- Takes the motion from a large bevel gear and passes it to a spur idler, inside a small counter. It turns at 800 rpm.
- Datum: the crossing point of its own axis and the bevel gear's axis, which are square to each other.
- Bevel gear: 44 teeth, module 0.5 at 11 mm from the datum; teeth from 9.3 to 11.3 mm out, tips 2.35 mm from this part's axis at 11 mm. It must turn this part four times as fast.
- Idler: 28 teeth, module 0.4, 20°, profile shift −0.3, axis parallel at 11.6 mm; its teeth lie 11.4 to 12.9 mm out.
- Support: a fixed stub, 2.2 mm across, from a plate 13 mm out to 9.3 mm. The teeth push this part against the plate.
- Greased, 70 °C. Yearly need: 50,000.

Both gears belong in one acetal moulding, since they turn together and a joint between them could slip. The ratio gives the bevel end 44/4 = 11 teeth. The centre distance gives the spur end 2 × 11.6/0.4 − 28 = 30.

The spur wheel is 1.3 mm thick and lies 11.6 to 12.9 mm out. That leaves 0.1 mm to the plate and 0.3 mm to the bevel gear's rim. The bevel teeth continue from it down to 9.3 mm and taper toward the crossing point, so the mould can draw off their small end.

Eleven teeth would be undercut at the root, so I shift the profile outward by 0.3. The spur teeth have the same shift, which matches the idler's −0.3 and keeps the standard centre distance. The bore is 2.27 mm, 0.07 over the stub, and runs the full 3.6 mm length to keep the part from tilting.

The part in FreeCAD (millimetres):

```python
"""Bevel pinion. Spur wheel and bevel pinion in one. z = 0 is the spur wheel's face next to the plate; the cone's apex is the brief's datum, at z = 12.9."""

from math import acos, cos, pi, radians, sin, tan
import FreeCAD as App
import Part
from FreeCAD import Vector

end_play = 0.1
stub_play = 0.07
module, pressure_angle, backlash, shift = 0.4, radians(20), 0.05, 0.3
bevel_module = 0.5
long_tip = 0.05
root_room = 0.25
drive_teeth = 44
bevel_teeth = 11
spur_teeth = 30
bevel_toe = 9.3
spur_w = 1.3
stub_d = 2.2
drive_r, bevel_r = bevel_module * drive_teeth / 2, bevel_module * bevel_teeth / 2
drive_tip = bevel_r - bevel_module * (1 - shift) - long_tip  # from the pinion's axis
plate_x = 13
gear_x = end_play - plate_x


def polar(r, angle):
    return Vector(r * cos(angle), r * sin(angle), 0)


def spline(points):
    curve = Part.BSplineCurve()
    curve.interpolate(points)
    return curve.toShape()


def toothed(count, shift, root=None, thinner=backlash / 2, m=module):
    """An involute gear's outline, with a tooth on +x."""
    pitch_r = m * count / 2
    base_r = pitch_r * cos(pressure_angle)
    tip, root = pitch_r + m * (1 + shift), root or pitch_r - m * (1.25 - shift)
    half = (m * (pi / 2 + 2 * shift * tan(pressure_angle)) - thinner) / (2 * pitch_r) + tan(pressure_angle) - pressure_angle
    flank = []
    for k in range(5):
        r = base_r + (tip - base_r) * (k / 4) ** 2
        roll = acos(base_r / r)
        flank.append((r, half - tan(roll) + roll))
    step = 2 * pi / count
    edges = []
    for i in range(count):
        mid = i * step
        rising = [polar(r, mid - a) for r, a in flank]
        falling = [polar(r, mid + a) for r, a in reversed(flank)]
        edges += [
            Part.LineSegment(polar(root, mid - half), rising[0]).toShape(),
            spline(rising),
            Part.Arc(rising[-1], polar(tip, mid), falling[0]).toShape(),
            spline(falling),
            Part.LineSegment(falling[-1], polar(root, mid + half)).toShape(),
            Part.Arc(polar(root, mid + half), polar(root, mid + step / 2), polar(root, mid + step - half)).toShape(),
        ]
    return Part.Wire(edges)


teeth = toothed(bevel_teeth, shift, root=drive_tip - root_room, thinner=backlash, m=bevel_module)
teeth.rotate(Vector(0, 0, 0), Vector(0, 0, 1), 90)
sections = []
for from_apex in (-gear_x - spur_w, bevel_toe):
    section = teeth.copy()
    section.scale(from_apex / drive_r)
    section.translate(Vector(0, 0, -gear_x - from_apex))
    sections.append(section)
bevel = Part.makeLoft(sections, True, True)

spur = Part.Face(toothed(spur_teeth, shift)).extrude(Vector(0, 0, spur_w))
bore = Part.makeCylinder((stub_d + stub_play) / 2, plate_x)

result = spur.fuse(bevel).cut(bore)
Part.show(result)
```
